This removable panel covers a lift cylinder on the near side of a truck and keeps fingers out of the gap beside the mast.

Datum: x forward from the fixing screws' line, y outward from the truck's centre, z up from the top edge of the fixed plate below, whose outer face is at y = 405. The panel should lie flush with that plate.

- Fixing: the bulkhead's edge, at y = 402, with M4 threads at z = 48 and 348. Nothing may stand out from the panel.
- Above: a shoulder's lower edge, z = 396.
- In front: a cover's edge at x = 85.5, which turns back at R87 towards the shoulder's line, but ends short of it at x = 33.5.
- Behind: a carriage passes at x = -134.5.
- Inside: the mast rail's outer face at y = 354, and a cylinder of 42 about x = -69.5, y = 377.5.

Indoors, often bumped. 300 a year.

Flush with a plate at 405 and screwed to an edge at 402: that leaves 3 mm, so the panel is 3 mm DC01 sheet, laser-cut, bent once and powder coated. It clears the cylinder by 3.5 mm.

The bend closes the rear. A return 49 mm deep runs inward to within 2 mm of the mast rail, so no finger gets in between them to the cylinder. It also stiffens the free edge, which lies 125 mm from the screws. Its outer face stays 9 mm clear of the carriage. A finger can still get into that gap from the side, so the carriage may move only while nobody is within reach of it.

Against the shoulder, the lower plate and the front cover I leave 2 mm. The upper front corner is therefore R85, inside the cover's R87. Only there does the gap under the shoulder widen, to 9.5 mm where the cover ends; it lies ahead of the bulkhead, away from cylinder and carriage.

Two countersunk M4 screws lie level with the surface. They are enough, because the panel only covers; the bulkhead's edge backs it over its full height.

CAD program (build123d, mm):

```python
"""Near side panel. Here x is 161.5 and z is 732 more than in the brief, and outward is -y."""

import math
from build123d import *

CLEAR = {3: 3.4, 4: 4.5, 5: 5.5, 6: 6.6, 8: 9, 10: 11, 12: 13.5, 16: 17.5}  # clearance holes, ISO 273
SHEET = 3
PLATE = 8
MAST_X = 92
OUTER_D = 131
MAST_FRONT = MAST_X + OUTER_D / 2
HALF = 405
REAR = 36
SKIRT_TOP = 188
WALL_X = MAST_FRONT + PLATE
PANEL_FRONT, SEAM_Z, SIDE_TOP, SIDE_R, RETURN_Y, GAP = 245, 732, 1126, 85, 356, 2
SIDE_SCREW_Z = (780, 1080)
CHARGE_AT = (205, 450)
CHARGE_SCREW = 62


def sin(a):
    return math.sin(math.radians(a))


def tan(a):
    return math.tan(math.radians(a))


def drum(d, length, at=(0, 0, 0), way=(0, 0, 1), mode=Mode.ADD):
    add(Solid.make_cylinder(d / 2, length, Plane(at, z_dir=way)), mode=mode)


def bore(d, length, at=(0, 0, 0), way=(0, 0, 1)):
    drum(d, length, at, way, Mode.SUBTRACT)


def figure(*points):
    """A face inside corners (u, v) or (u, v, radius)."""
    edges, marks = [], []
    for a, b, c in zip(points[-1:] + points[:-1], points, points[1:] + points[:1]):
        here = Vector(b[:2])
        if len(b) == 2:
            marks.append((here, here))
            continue
        back, on = (Vector(a[:2]) - here).normalized(), (Vector(c[:2]) - here).normalized()
        half = back.get_angle(on) / 2
        marks.append((here + back * b[2] / tan(half), here + on * b[2] / tan(half)))
        edges.append(Edge.make_three_point_arc(marks[-1][0], here + (back + on).normalized() * (b[2] / sin(half) - b[2]), marks[-1][1]))
    edges += [Edge.make_line(p[1], q[0]) for p, q in zip(marks, marks[1:] + marks[:1]) if (p[1] - q[0]).length > 1e-6]
    face = Face(Wire(edges))
    return face if face.normal_at().Z > 0 else -face


def folded(t, *points):
    """The section of a bent sheet: one face runs through the points, the metal lies to its left; a third number is the inside radius."""
    ways = [(Vector(q[:2]) - Vector(p[:2])).normalized() for p, q in zip(points, points[1:])]
    right, left = [], []
    for p, a, b in zip(points, ways[:1] + ways, ways + ways[-1:]):
        q = Vector(p[:2]) + Vector(-a.Y - b.Y, a.X + b.X) * (t / (1 + a.dot(b)))
        radii = [(), ()] if len(p) == 2 else [(p[2] + t,), (p[2],)][:: 1 if a.cross(b).Z > 0 else -1]
        right.append((*p[:2], *radii[0]))
        left.append((q.X, q.Y, *radii[1]))
    return figure(*right, *left[::-1])


def facing(at, way):
    """Puts a piece's origin at a point, with its z along a way."""
    return Location(Plane(at, (0, 1, 0) if abs(way[0]) > 0.99 else (1, 0, 0), way))


SIDE_VIEW = Plane.XZ  # sketch in (x, z); its normal is -y
side = -1
upper = True

z0, z1 = (SEAM_Z + GAP, SIDE_TOP) if upper else (SKIRT_TOP, SEAM_Z)
with BuildPart() as panel:
    extrude(Pos(0, 0, z0) * folded(SHEET, (REAR, -RETURN_Y), (REAR, -HALF, 6), (PANEL_FRONT, -HALF)), z1 - z0)
    if upper:
        extrude(SIDE_VIEW * figure((0, z0), (PANEL_FRONT, z0), (PANEL_FRONT, z1, SIDE_R), (0, z1)), HALF, mode=Mode.INTERSECT)
        with Locations(*[facing((WALL_X - PLATE / 2, -HALF, z), (0, -1, 0)) for z in SIDE_SCREW_Z]):
            CounterSinkHole(CLEAR[4] / 2, 4.5, SHEET, 90)
    elif side > 0:  # not in this panel: holes for charging contacts in the far lower plate
        for dz, d in ((-CHARGE_SCREW, CLEAR[5]), (0, 30), (CHARGE_SCREW, CLEAR[5])):
            bore(d, SHEET, (CHARGE_AT[0], -HALF, CHARGE_AT[1] + dz), (0, 1, 0))
    if side > 0:
        mirror(about=Plane.XZ, mode=Mode.REPLACE)

result = panel.part
```
